A robot's gripper rolls endlessly on a hollow shaft in the front wall of the hand. This gear turns the shaft. Depths are measured inward from the front face of the shaft's bearing.

1. The bearing is 30 × 55 × 10 mm. Its inner ring is 38 mm across and must be clamped by the gear.
2. Behind it the wall goes on to a depth of 17 mm, with a 49 mm hole. Shaft, bearing and gear are assembled first and pushed in from the front.
3. The shaft's end, of aluminium, is 29.08 mm across, with a 23 mm bore, and reaches a depth of 27 mm. Two opposite slots, 4 mm wide and 1.3 mm deep, run along the whole bore.
4. The pinion has 17 teeth of module 1, from 19 to 27.5 mm deep, at 31.5 mm centres.
5. Torque is 15 N m, with peaks of 20 N m.

Sixty a year are wanted.

Centres of 31.5 mm with a 17-tooth pinion give 46 teeth. The tip circle is then 48 mm, which passes the wall's 49 mm hole with the gear already on its shaft.

The teeth lie from 19 to 27 mm deep, clear of the wall. A 36 mm hub bridges the 9 mm to the bearing and touches only the inner ring.

Peak tooth force is 20 / 0.023 = 870 N, about 270 MPa at the root of an 8 mm face. The gear is therefore hobbed from 42CrMo4 and its teeth hardened. The bore is ground to 29 mm afterwards, true to the teeth.

The shaft is 0.08 mm larger. By estimate, the press fit over 17 mm of length holds some 90 N m, less what slots in the shaft cost, so no key has to weaken a 3 mm shaft wall. A 0.6 mm chamfer leads the shaft in.

CAD program (build123d, mm):

```python
"""Roll gear. z = 0 is the front face of the bearing, and depths run toward -z."""

import math
from build123d import *

ROLL_MODULE = 1
ROLL_GEAR = 46
BEARINGS = {"7001": (12, 28, 8), "7002": (15, 32, 9), "3803": (17, 26, 7), "NKIA5903": (17, 30, 18), "6804": (20, 32, 7), "6805": (25, 37, 7), "61704": (20, 27, 4),
            "61807": (35, 47, 7), "61809": (45, 58, 7), "3001": (12, 28, 12), "RB3010": (30, 55, 10)}
AXES = {"x": Vector(1, 0, 0), "y": Vector(0, 1, 0), "z": Vector(0, 0, 1)}
CUT = Mode.SUBTRACT


def way(name):
    """A direction, from a name such as "-x" or from three numbers."""
    return AXES[name[1]] * (1 if name[0] == "+" else -1) if isinstance(name, str) else Vector(name).normalized()


def spot(axis, level, at=(0, 0)):
    """The point at a level along an axis; at holds the other two coordinates in the order x, y, z."""
    rest = list(at)
    rest.insert("xyz".index(axis[-1]), level)
    return Vector(*rest)


def frame(origin, z, x=None):
    return Location(Plane(origin, x_dir=way(x), z_dir=way(z)) if x else Plane(origin, z_dir=way(z)))


def polar(r, angle, centre=(0, 0)):
    return centre[0] + r * math.cos(math.radians(angle)), centre[1] + r * math.sin(math.radians(angle))


def disc(d, at=(0, 0)):
    return Face(Wire.make_circle(d / 2, Plane((*at, 0))))


def pad(axis, start, end, *faces, mode=Mode.ADD):
    """Sketches the faces across an axis, and extrudes them from start to end."""
    with BuildSketch({"x": Plane.YZ, "y": Plane.XZ, "z": Plane.XY}[axis].offset(-start if axis == "y" else start)) as sketch:
        add(list(faces))
    extrude(sketch.sketch, amount=abs(end - start), dir=AXES[axis] * (end - start), mode=mode)


def section(corners):
    """A half section of corners (r, z), or (r, z, c) where it is chamfered, in the XZ plane."""
    points, out = [Vector(c[0], 0, c[1]) for c in corners], []
    for k, here in enumerate(points):
        sides = (points[k - 1], points[(k + 1) % len(points)])
        out += [here + (p - here).normalized() * corners[k][2] for p in sides] if len(corners[k]) > 2 else [here]
    return Face(Wire.make_polygon(out))


def turn(*corners, places=(Location(),), mode=Mode.ADD):
    """Revolves a half section about z, at each of the places."""
    solid = Solid.revolve(section(corners), 360, Axis.Z)
    add([solid.moved(place) for place in places], mode=mode)


def seat(axis, mouth, floor, d, *centres, lead=0.5):
    """A bore with a lead-in chamfer at its mouth."""
    depth, out = abs(mouth - floor), ("+" if mouth > floor else "-") + axis
    turn((0, 0), (d / 2 + lead, 0), (d / 2, -lead), (d / 2, -depth), (0, -depth),
         places=[frame(spot(axis, mouth, at), out) for at in centres or [(0, 0)]], mode=CUT)


def tooth_half(module, teeth, backlash, r):
    """Half the angle that an involute tooth takes up at that radius."""
    pitch, pressure = module * teeth / 2, math.radians(20)
    angle = math.acos(min(pitch * math.cos(pressure) / r, 1))
    return math.degrees(math.pi / 2 / teeth - backlash / 2 / pitch + math.tan(pressure) - pressure - math.tan(angle) + angle)


def involute(module, teeth, backlash):
    """A gear's outline across its axis, with a tooth on +x."""
    tip, root = module * (teeth / 2 + 1), module * (teeth / 2 - 1.25)
    halves, edges = {r: tooth_half(module, teeth, backlash, r) for r in (root, (root + tip) / 2, tip)}, []
    for k in range(teeth):
        mid = 360 * k / teeth
        edges += [Edge.make_three_point_arc(*(polar(r, mid - half) for r, half in halves.items())),
                  Edge.make_three_point_arc(*(polar(tip, mid + s * halves[tip]) for s in (-1, 0, 1))),
                  Edge.make_three_point_arc(*(polar(r, mid + half) for r, half in reversed(halves.items()))),
                  Edge.make_line(polar(root, mid + halves[root]), polar(root, mid + 360 / teeth - halves[root]))]
    return Face(Wire(edges))


ROLL_GEAR_Z, ROLL_GEAR_BORE = (-27, -19), 29
SPUR_BACKLASH = 0.08
ROLL_BEARING = BEARINGS["RB3010"]
stock = 0

with BuildPart() as gear:
    pad("z", *ROLL_GEAR_Z, involute(ROLL_MODULE, ROLL_GEAR, SPUR_BACKLASH))
    pad("z", ROLL_GEAR_Z[1], -ROLL_BEARING[2], disc(36))
    seat("z", -ROLL_BEARING[2], ROLL_GEAR_Z[0], ROLL_GEAR_BORE - 2 * stock, lead=0.6 + stock)

result = gear.part
```
